The front hatch of a drone swings on two strap hinges, but its skin is curved in both directions while a hinge leaf is flat. This pad goes between them on the left.

- Leaf: an end plate of 18 x 10 mm with a strap 10 wide, which runs 16.8 from the plate's middle toward the pin.
- Two tapping screws, 2.2 x 9.5, stand 11 apart in the plate; the leaf is 1 thick.
- Under the plate's middle the skin lies about 2.5 below the leaf. Across the plate it falls outboard by about 6°, from roughly 1.8 to 3.7 below.
- The skin is 1 mm polycarbonate with a 3.2 foam liner behind it. Both may be drilled through at the screws.
- The hinge's friction is 0.15 N m; a cord takes gusts.
- Painted outside, in rain. 60 a year.

Screws in 1 mm of polycarbonate would strip or crack it, and a flat leaf would rock on the curve. One small printed pad cures both. Nylon powder printing gives the curved underside at no extra cost, and nylon holds tapping screws well.

The top is flat and has the leaf's outline, strap included, so the metal is backed along its length. The underside copies the skin with 0.1 mm left for glue. That makes it about twice as thick outboard as inboard.

Two 5 mm spigots pass through the skin and its liner. With 1 mm taken up by the leaf, 8.5 mm of screw enters the pad, and the spigot, 10.4 mm long from the top face, covers it fully. The 1.8 mm pilot runs right through, so powder can be blown out. The glue faces stay unpainted.

The model, in CadQuery:

```python
"""Left nose lid pad."""

import math
import cadquery as cq

NOSE = -1385
BODY_ROWS = ((NOSE, 0, 0, 0), (-1375, 35, 32, 26), (-1355, 58, 55, 42), (-1320, 84, 82, 60), (-1240, 117, 119, 83), (-1120, 145, 147, 101), (-1010, 161, 155, 113),
             (-920, 165, 157, 119), (-520, 165, 157, 122), (-380, 164, 151, 118), (-220, 162, 134, 103), (-100, 159, 102, 81), (40, 155, 46, 42))
FULLNESS = 3  # of the section above: 2 would be an ellipse
DRAFT = 0.02
FRONT_HATCH = (-1237, -983, 92, 123, 24, 38)
HINGE_LEAF = (18, 10)
HINGE_STRAP = 10
KNUCKLE_D = 4
LEAF_SCREWS, PAD_TOP, PAD_SPIGOT, PAD_PILOT = (5.5, 19), 2.4, (5, 8), 1.8  # a pad under each leaf levels it, and its spigots take the screws
STRAP_START = KNUCKLE_D / 2 + 0.2


def steps(a, b, count):
    return [a + (b - a) * k / count for k in range(count + 1)]


def slopes(rows):
    rates = [[(q - p) / (b[0] - a[0]) for p, q in zip(a, b)] for a, b in zip(rows, rows[1:])]
    return [rates[0], *([2 * p * q / (p + q) if p * q > 0 else 0 for p, q in zip(a, b)] for a, b in zip(rates, rates[1:])), rates[-1]]


HULL_ROWS = [(math.sqrt(r[0] - NOSE), *r[1:]) for r in BODY_ROWS]
HULL_SLOPES = slopes(HULL_ROWS)


def through(rows, rates, u):
    """The sizes at station u, on curves that pass through the rows and never overshoot them."""
    k = min(max(sum(r[0] <= u for r in rows) - 1, 0), len(rows) - 2)
    h = rows[k + 1][0] - rows[k][0]
    t = (u - rows[k][0]) / h
    return [(1 + 2 * t) * (1 - t) ** 2 * a + t * (1 - t) ** 2 * h * p + t * t * (3 - 2 * t) * b + t * t * (t - 1) * h * q
            for a, b, p, q in zip(rows[k], rows[k + 1], rates[k], rates[k + 1])][1:]


def solve(falling, low, high):
    """Where a falling function passes zero."""
    for _ in range(22):
        middle = (low + high) / 2
        low, high = (middle, high) if falling(middle) > 0 else (low, middle)
    return low


def place(y, v):
    """The point on the body's top at station y; v is the angle from +x over the top."""
    half, high, _ = through(HULL_ROWS, HULL_SLOPES, math.sqrt(y - NOSE))
    c, s = math.cos(math.radians(v)), math.sin(math.radians(v))
    r = (abs(c) ** FULLNESS + abs(s) ** FULLNESS) ** (-1 / FULLNESS)
    return cq.Vector((half - DRAFT * high * s * r) * c * r, y, high * s * r)


def normal(y, v):
    along = place(y + 0.01, v) - place(y - 0.01, v)
    return along.cross(place(y, v + 0.001) - place(y, v - 0.001)).normalized()


def point(y, v, depth):
    """The point at station y that lies so deep under the surface."""
    at = y
    for _ in range(3):
        p = place(at, v) - normal(at, v) * depth
        at += y - p.y
    return cq.Vector(p.x, y, p.z)


def under_hatch(hatch, depth, floor=20):
    """What lies so deep under the body's top, round this hatch."""
    wires = []
    for y in steps(hatch[0] - 40, hatch[1] + 34, 10):
        row = [point(y, v, depth) for v in steps(12, 168, 26)]
        a, b = (cq.Vector(p.x, p.y, -(floor + depth)) for p in (row[0], row[-1]))
        wires.append(cq.Wire.assembleEdges([
            cq.Edge.makeSpline(row, parameters=list(range(len(row)))),
            cq.Edge.makeLine(row[-1], b),
            cq.Edge.makeLine(b, a),
            cq.Edge.makeLine(a, row[0]),
        ]))
    return cq.Solid.makeLoft(wires)


def hinge_seat(hatch):
    """A plane on the top at the left hinge that follows the slope along y, and stays level across."""
    x, y = hatch[5], hatch[0]
    v = solve(lambda v: place(y, v).x - x, 0, 180)
    n = normal(y, v)
    return cq.Plane(place(y, v), (1, 0, 0), (0, n.y, n.z))


def hinge_pad(hatch, way):
    """Bonded on the skin and through it under a left hinge's leaf; it is drawn from between the screws."""
    d, depth = PAD_SPIGOT
    screws = [(k * LEAF_SCREWS[0], 0) for k in (-1, 1)]
    length = LEAF_SCREWS[1] - STRAP_START
    top = cq.Workplane("XY", origin=(0, 0, PAD_TOP))

    # An end plate, and its strap toward the knuckle
    plate = top.rect(*HINGE_LEAF).extrude(-depth).edges("|Z").fillet(2)
    strap = top.center(0, -way * length / 2).rect(HINGE_STRAP, length).extrude(-depth)

    seat = cq.Location(hinge_seat(hatch)) * cq.Location((0, way * LEAF_SCREWS[1], 0))
    skin = under_hatch(hatch, -0.1).moved(seat.inverse)
    spigots = top.pushPoints(screws).circle(d / 2).extrude(-(depth + PAD_TOP))

    return (
        plate.union(strap)
        .cut(cq.Workplane(obj=skin))
        .union(spigots)
        .faces(">Z")
        .workplane(origin=(0, 0, PAD_TOP))
        .pushPoints(screws)
        .hole(PAD_PILOT)
    )


result = hinge_pad(FRONT_HATCH, 1)
```
